Implements plug onto this output shaft at the back of a tractor. Positions run rearward from the front face of its front bearing.

- Two ball bearings of 40 bore, at 0 to 18 and 56 to 74. Their outer rings sit either side of a fixed shoulder, and the shaft must be held both ways by them.
- An oil seal runs on a 50 mm surface from 75 to 85.
- The rear end is at 170, with the profile of ISO 500 type 1: 35 mm, six straight splines 76 long, hardened, and a locking groove 38 from the end.
- The drive comes from a socket between −62 and −7: 20 inner teeth, module 1.5, 25° flanks.
- Torque up to 750 N m, limited by a clutch in the implement's drive; 540 and 760 rpm.
- Soil and rain reach the rear end.
- Build rate: 50 a year.

Torque passes the whole length, and the weakest place is the 26 mm neck beside the front spline: 16 × 750 N m / (π × 26³) = 217 MPa of shear. That calls for tempered 42CrMo4 bar.

One 50 mm collar does two jobs. Its front face stops the rear bearing, and its outside is the seal's track. A circlip in a 37.5 mm groove ahead of the front bearing holds the shaft the other way, so no nut is needed.

The bar is turned between centres. The front spline is hobbed, 36 long, and the neck behind it lets the hob run out. The six straight splines are milled gap by gap with the shaft indexed, and run out toward the collar. These splines are hardened, by induction, because implement yokes wear them. So is the collar's outside, to 55 HRC, because soil under the seal's lip would groove soft steel. The collar and the bearing seats are ground after that, between the same centres: the fine spiral that turning leaves would carry oil past the lip, and hardening can bend the shaft a little. The seats stay soft.

The model, in CadQuery:

```python
"""PTO stub. Its axis is z, which runs rearward from the tractor's rear axle; the front face of the front bearing, the brief's zero, is at z = 214."""

import math
import cadquery as cq

PTO_D, PTO_CORE, PTO_TOOTH, PTO_SPLINE = 34.8, 28.2, 8.6, 76  # ISO 500 type 1; the flat roots are 28.9 over their corners
PTO_GROOVE = (38, 29.4, 6.8)  # ISO 500 type 1: the locking groove's distance from the end, its diameter and its radius
SPLINE_PLAY = 0.1
PRESS = 0.02
CENTRE_HOLE = (3.5, 3)  # mouth and depth
SPLINE_ANGLE = 25  # motors, gear sets and brakes are ordered with these flanks, in place of 30, for which there is no hob
SMALL_SPLINE = (1.5, 20)
QUILL_X = (-208, 207)
BALL_40 = (40, 80, 18)
CIRCLIP = (37.5, 1.85, 1.75)
SEAT_40 = BALL_40[0] + PRESS
CASE_BACK = 200
SKIM = 1
HITCH_T = 25 - SKIM
HITCH_BACK = CASE_BACK + HITCH_T
PTO_START, PTO_END = 154, 384
SPLINE_END = 190
HOUSING_START = HITCH_BACK - 10
EDGE = 1


def cos(a):
    return math.cos(math.radians(a))


def polar(r, a):
    return r * cos(a), r * math.sin(math.radians(a))


def tip_d(module, teeth):
    return module * (teeth + 2)


def neck_d(module, teeth):
    """A neck just under the teeth's roots, into which the hob runs out."""
    return math.floor(module * (teeth - 2.5) - 0.25)


def flank(module, teeth, pressure, thin, radii):
    """Points (r, angle from the tooth's middle) of an involute flank."""
    involute = lambda a: math.degrees(math.tan(a) - a)
    base = module * teeth / 2 * cos(pressure)
    half = math.degrees((math.pi * module / 2 - thin) / (module * teeth)) + involute(math.radians(pressure))
    return [(r, half - involute(math.acos(min(1, base / r)))) for r in radii]


# the turned blank
mouth, depth = CENTRE_HOLE
tip, neck, seat = tip_d(*SMALL_SPLINE) / 2, neck_d(*SMALL_SPLINE) / 2, SEAT_40 / 2
neck_end = QUILL_X[1] + 0.5
collar, collar_start, collar_end = 50 / 2, 288, PTO_END - PTO_SPLINE - 7
circlip_start = HOUSING_START - CIRCLIP[1]
profile = [
    (0, PTO_START + depth), (mouth / 2, PTO_START),
    (tip - EDGE, PTO_START), (tip, PTO_START + EDGE), (tip, SPLINE_END),
    (neck, SPLINE_END), (neck, neck_end),
    (seat - EDGE, neck_end), (seat, neck_end + EDGE), (seat, circlip_start),
    (CIRCLIP[0] / 2, circlip_start), (CIRCLIP[0] / 2, HOUSING_START),
    (seat, HOUSING_START), (seat, collar_start),  # circlip and collar hold it both ways on the housing's shoulder
    (collar - EDGE, collar_start), (collar, collar_start + EDGE), (collar, collar_end - EDGE), (collar - EDGE, collar_end),
    (PTO_D / 2, collar_end), (PTO_D / 2, PTO_END - EDGE), (PTO_D / 2 - EDGE, PTO_END),
    (mouth / 2, PTO_END), (0, PTO_END - depth),
]
stub = cq.Workplane("XZ").polyline(profile).close().revolve(360, (0, 0), (0, 1))

# the small spline: gaps between involute teeth; the first tooth lies on +x
module, teeth = SMALL_SPLINE
pitch = 360 / teeth
root, base, top = module * (teeth / 2 - 1.25), module * teeth / 2 * cos(SPLINE_ANGLE), tip + 0.2
side = flank(module, teeth, SPLINE_ANGLE, SPLINE_PLAY, [base + (top - base) * (k / 4) ** 1.5 for k in range(5)])
near = [polar(r, a) for r, a in side]
far = [polar(r, pitch - a) for r, a in side]
gap = (
    cq.Workplane("XY", origin=(0, 0, PTO_START))
    .moveTo(*near[0])
    .threePointArc(near[1], near[2])
    .threePointArc(near[3], near[4])
    .lineTo(*polar(top + module, pitch / 2))
    .lineTo(*far[4])
    .threePointArc(far[3], far[2])
    .threePointArc(far[1], far[0])
    .lineTo(*polar(root, pitch - side[0][1]))
    .lineTo(*polar(root, side[0][1]))
    .close()
    .extrude(SPLINE_END - PTO_START)
)
for k in range(teeth):
    stub = stub.cut(gap.rotate((0, 0, 0), (0, 0, 1), k * pitch))

# the PTO's own spline
PTO_GAP = (PTO_CORE / 2 - PTO_TOOTH) * math.tan(math.radians(30))  # half the width of a root
pto_gap = (
    cq.Workplane("YZ", origin=(PTO_CORE / 2, 0, PTO_END))
    .slot2D(2 * PTO_SPLINE + 2 * PTO_GAP, 2 * PTO_GAP, 90)
    .extrude(4, taper=-30)
)
for angle in range(30, 360, 60):  # each gap runs out with the cutter
    stub = stub.cut(pto_gap.rotate((0, 0, 0), (0, 0, 1), angle))

# the locking groove
groove_z, groove_d, groove_r = PTO_GROOVE
groove = (
    cq.Workplane("XZ")
    .moveTo(groove_d / 2 + groove_r, PTO_END - groove_z)
    .circle(groove_r)
    .revolve(360, (0, 0), (0, 1))
)
stub = stub.cut(groove)

result = stub
```
